We need a stop that ends the inward travel of thirteen ring frames on one side of a cassette. The frames are round at the shoulders, 400 mm across, and slide in between two side plates whose inner faces are 183.7 either side of the centre line. They should come to rest with their axis 1.1 ahead of the plates' mid-length.

The stop stands in an upright groove of the plate, 12.2 wide and 3 deep, centred 88 behind mid-length. The slots span 126 in height. Level with their middle is the datum for four 3.4 holes through the plate, at ±25 and ±55; screws reach 6.2 past the groove's floor.

If the cassette is tipped mouth up, the frames press on each stop with 62 N in all. Contact must not shed particles. Washed in water. 1,200 a year.

A straight bar does this, so I start from drawn 6063-T6 flat, 12 x 8, saw it to 134 and machine the rest in one set-up. That length covers the 126 mm of slots with 4 over at each end.

With 3 mm in the groove, the bar stands 5 proud of the plate, which puts its face 178.7 from the centre line. There the frame's edge runs at 26.7 degrees to the direction of travel. I bevel the front at 30 degrees over 6.7 mm, so the rim lands on the bevel's inner end, 88.7 behind mid-length, at a blunt corner. That puts the frame's axis at 1.1.

Four M3 threads go right through the 8 mm, which takes the full 6.2 of screw and leaves no blind holes to trap wash water. The bar is tumbled to take off the burrs, then anodised.

The model, in CadQuery:

```python
"""Rear stop, lying on the face that meets the groove's floor.

x runs along the upright groove, from the middle of the slots; -y faces the incoming frames.
"""

from math import radians, tan
import cadquery as cq

PITCH = 10
LEAD_ANGLE = 30
LEAD_SLOPE = tan(radians(LEAD_ANGLE))
STOP_L = 134
STOP_W = 12
STOP_T = 8
STOP_BEVEL = 6.7
STOP_HOLES = [n * PITCH for n in (-5.5, -2.5, 2.5, 5.5)]


def about(centre, width):
    return centre - width / 2, centre + width / 2


front, back = about(0, STOP_W)
stop = (
    cq.Workplane("YZ")
    .polyline([
        (front, 0), (back, 0), (back, STOP_T), (front + STOP_BEVEL, STOP_T),
        (front, STOP_T - STOP_BEVEL * LEAD_SLOPE),
    ])
    .close()
    .extrude(STOP_L / 2, both=True)
)
holes = (
    cq.Workplane("XY")
    .pushPoints([(x, 0) for x in STOP_HOLES])
    .circle(3 / 2)
    .extrude(STOP_T)
)

result = stop.cut(holes)
```
